This is the downstream half of a disposable syringe filter's housing. It supports the membrane and leads the filtrate out. Heights are measured from the membrane's seat.

- The membrane is 13 × 0.12 mm, with 11 mm open. It may span no gap over 0.9 mm. Free room beneath: 20 µl at most.
- The inlet half clamps it on the seat along a 12.2 mm circle, with 450 N.
- The inlet half's skirt, bore 13.2 mm (+0.045/−0.06), reaches 0.8 mm below the seat and must grip this part. Nothing else may stop the closing.
- A polypropylene rim is moulded over the edge and must fuse to it. Its steel shuts on a flat outer face 1.5 mm below the seat, 10 to 11 mm in diameter.
- Outlet: ISO 80369-7 male slip, 3.970 to 4.072 mm at 0.75 mm from the tip, 6% taper, 7.5 mm long; 25 N pull.
- 5.2 bar at 50 °C; 121 °C unloaded.
- 5 million a year.

The rim must fuse to this part and it must bear 121 °C, so it is polypropylene. At 5 million a year it is injection moulded, in a straight pull.

The plug is 13.3 mm, 0.1 mm tight in the skirt, with a 30° lead over its first 0.3 mm. It is 1 mm high, so the parting line at its foot stays 0.2 mm clear of the skirt, and no shoulder stops the closing.

Five ring grooves, 0.6 mm wide at 0.9 mm pitch, and four drains carry the filtrate. Their crossings span about 0.85 mm. The central hole, 1.5 mm, would span too much, so a 0.4 mm bridge crosses it. Grooves 0.2 mm deep keep the free room under the membrane, down to the bridge's foot, to about 13 µl. The bore from there to the tip holds another 30 µl. That makes 43 µl beneath the membrane, so the part as drawn misses the 20 µl. The bore must narrow to 0.8 mm at the seat and 1 mm at the tip: it then holds 6.6 µl below the grooves, and they hold 12.5 µl, 19 µl in all. So narrow a bore lies within the drains' own crossing, which spans 0.85 mm, and the bridge can go.

Pressure bends the disc most in the middle, so it thickens by 0.45 mm toward the spigot. The spigot is 3.96 mm at the tip with a 2.1 mm bore: 25 N over 8.9 mm² is 2.8 MPa.

The model, in build123d:

```python
"""Outlet half, spigot down. z = 0 is in the middle of the rim's height, 0.25 mm above the membrane's seat."""

from math import radians, tan
from build123d import *

RIM_H = 4.7
BEVEL_H = 0.6
MEMBRANE_D = 13
OPEN_D = 11
OUTLET_FACE_Z, OUTLET_LAND_Z = BEVEL_H - RIM_H / 2, -0.25
HALF_R = 0.3
SEAT_D = MEMBRANE_D + 0.2  # the skirt's bore centres the membrane and grips the plug, so it has no draft
PRESS, PLUG_H, PLUG_LEAD, LEAD_ANGLE = 0.1, 1, 0.3, 30  # the plug's foot, with parting line and gate, stays outside the skirt
PLUG_D = SEAT_D + PRESS
PLUG_Z = OUTLET_LAND_Z - PLUG_H
DRAFT, RIB_DRAFT, CORNER_R = 2, 10, 0.15
LUER_TAPER = 0.06  # ISO 80369-7, on the diameter
TIP_Z, TIP_D, TIP_R = -10.8, 3.96, 0.25
CONE_D, CONE_H, SPIGOT_BLEND = 9.6, 0.45, 0.8  # the disc thickens toward the spigot, against the pressure
BORE_D, BORE_ROOT_D, HOLE_D, BRIDGE_W, BRIDGE_H = 2.1, 1.9, 1.5, 0.4, 0.6
GROOVES, GROOVE_PITCH, GROOVE_W, GROOVE_H, DRAINS = 5, 0.9, 0.6, 0.2, 4
FLOOR_Z, BRIDGE_Z, ROOT_Z = OUTLET_LAND_Z - GROOVE_H, OUTLET_LAND_Z - BRIDGE_H, OUTLET_FACE_Z - CONE_H


def slope(height, angle=DRAFT):
    return height * tan(radians(angle))


def corners(sketch, *points):
    return [sketch.vertices().sort_by_distance(point)[0] for point in points]


def groove():
    # Section of the channels under the membrane
    with BuildSketch() as section:
        with Locations((0, FLOOR_Z + GROOVE_H / 2)):
            Trapezoid(GROOVE_W, GROOVE_H, 90 - RIB_DRAFT, rotation=180)
        fillet(section.vertices().group_by(Axis.Y)[0], CORNER_R)
    return section.sketch


root = ((TIP_D + LUER_TAPER * (ROOT_Z - TIP_Z)) / 2, ROOT_Z)
edge = (PLUG_D / 2 - slope(PLUG_Z - OUTLET_FACE_Z), OUTLET_FACE_Z)
plug = [(PLUG_D / 2, PLUG_Z), (PLUG_D / 2, OUTLET_LAND_Z - PLUG_LEAD), (PLUG_D / 2 - slope(PLUG_LEAD, LEAD_ANGLE), OUTLET_LAND_Z)]
bore = [(HOLE_D / 2 + slope(BRIDGE_H), OUTLET_LAND_Z), (HOLE_D / 2, BRIDGE_Z), (BORE_ROOT_D / 2, ROOT_Z), (BORE_D / 2, TIP_Z)]
outermost = (OPEN_D - GROOVE_W) / 2
with BuildPart() as half:
    # Spigot, disc, plug, land and bore
    with BuildSketch(Plane.XZ) as section:
        Polygon((TIP_D / 2, TIP_Z), root, (CONE_D / 2, OUTLET_FACE_Z), edge, *plug, *bore, align=None)
        fillet(corners(section, (TIP_D / 2, TIP_Z)), TIP_R)
        fillet(corners(section, root), SPIGOT_BLEND)
        fillet(corners(section, edge), HALF_R)
    revolve(axis=Axis.Z)
    # Ring grooves and radial drains; the ribs between them carry the membrane
    with BuildSketch(Plane.XZ):
        with Locations([(outermost - k * GROOVE_PITCH, 0) for k in range(GROOVES)]):
            add(groove())
    revolve(axis=Axis.Z, mode=Mode.SUBTRACT)
    for k in range(DRAINS):
        with BuildSketch(Plane.XZ.rotated((0, 0, k * 360 / DRAINS))):
            add(groove())
        extrude(amount=outermost, mode=Mode.SUBTRACT)
    # A bridge between the drains carries the membrane across the hole
    with BuildSketch(Plane.XZ.rotated((0, 0, 180 / DRAINS))):
        with Locations((0, BRIDGE_Z + BRIDGE_H / 2)):
            Trapezoid(BRIDGE_W + 2 * slope(BRIDGE_H), BRIDGE_H, 90 - DRAFT)
    extrude(amount=BORE_D / 2, both=True)

result = half.part
```
